This part is the column between a robot's body and its camera head. Datum: the centre of the lower plate's top face.

- It joins two level aluminium plates. The upper plate's underside is 242 mm higher and its centre 123 mm further back. It measures 60 mm across and 56 mm lengthwise, and the column stays within it.
- Two 4 mm leads run up inside.
- The front needs a flat 50 mm wide and 134 mm long for a taped-on cover.
- A rain tray is fitted round the outside 65 to 71 mm up, so the section must be constant there.
- The bodywork's opening round it is 84 mm wide and runs from 15 to 175 mm behind the datum.
- A 100 N push may come from any side, 372 mm up; the head weighs 4 kg.
- Outdoor use, -20 to 50 °C. Yearly need: 120.

The two plates set a lean of 27°. A straight length of box section gives the flat front and the constant outside, and leaves its whole inside free for the leads. Stock aluminium 6063 needs only two saw cuts. Both ends are level, so the bevels are parallel and share one saw setting.

The section is 60 × 50 mm with a 3 mm wall. Cut at 27°, its 50 mm depth becomes 56 mm and just fills the upper plate. Outside corners of 4 mm leave a 52 mm flat for the tape.

The push gives 37 N m at the foot and the head's weight adds 5 N m. With a section modulus of 9,360 mm³, rounded corners included, that is about 4.5 MPa, so the softer metal beside the welds is no concern. The wall also gives the welds enough thickness to run on. Length along the axis is 242/cos 27° = 272 mm.

The model, in CadQuery:

```python
"""Neck tube, drawn upright: z runs up its axis from the centre of the lower plate's top face. Mounted, it leans 27 degrees to the rear, toward +y."""

import math
import cadquery as cq

UPPER_Z = 523
UPPER_T = 6
UPPER_TOP = UPPER_Z + UPPER_T
NECK_W = 60
NECK_DEPTH = 50
NECK_WALL = 3
NECK_LEAN = 27
NECK_FOOT_T = 6
NECK_CAP_T = 8
PLATE_Z = 785
NECK_Z = (UPPER_TOP + NECK_FOOT_T, PLATE_Z - NECK_CAP_T)
NECK_LENGTH = (NECK_Z[1] - NECK_Z[0]) / math.cos(math.radians(NECK_LEAN))


def tan(a):
    return math.tan(math.radians(a))


def prism(x, y, start, end, radius):
    """A rectangular bar of full sizes x and y, from start to end along z, with its long edges rounded."""
    return (
        cq.Workplane("XY", origin=(0, 0, start))
        .rect(x, y)
        .extrude(end - start)
        .edges("|Z")
        .fillet(radius)
    )


slant = NECK_DEPTH * tan(NECK_LEAN)
tube = prism(NECK_W, NECK_DEPTH, -slant, NECK_LENGTH + slant, NECK_WALL + 1)
bore = prism(NECK_W - 2 * NECK_WALL, NECK_DEPTH - 2 * NECK_WALL, -slant, NECK_LENGTH + slant, 1)
ends = [(-NECK_DEPTH, -slant), (NECK_DEPTH, slant), (NECK_DEPTH, NECK_LENGTH + slant), (-NECK_DEPTH, NECK_LENGTH - slant)]
tube = tube.cut(bore).intersect(cq.Workplane("YZ").polyline(ends).close().extrude(NECK_W, both=True))

result = tube
```
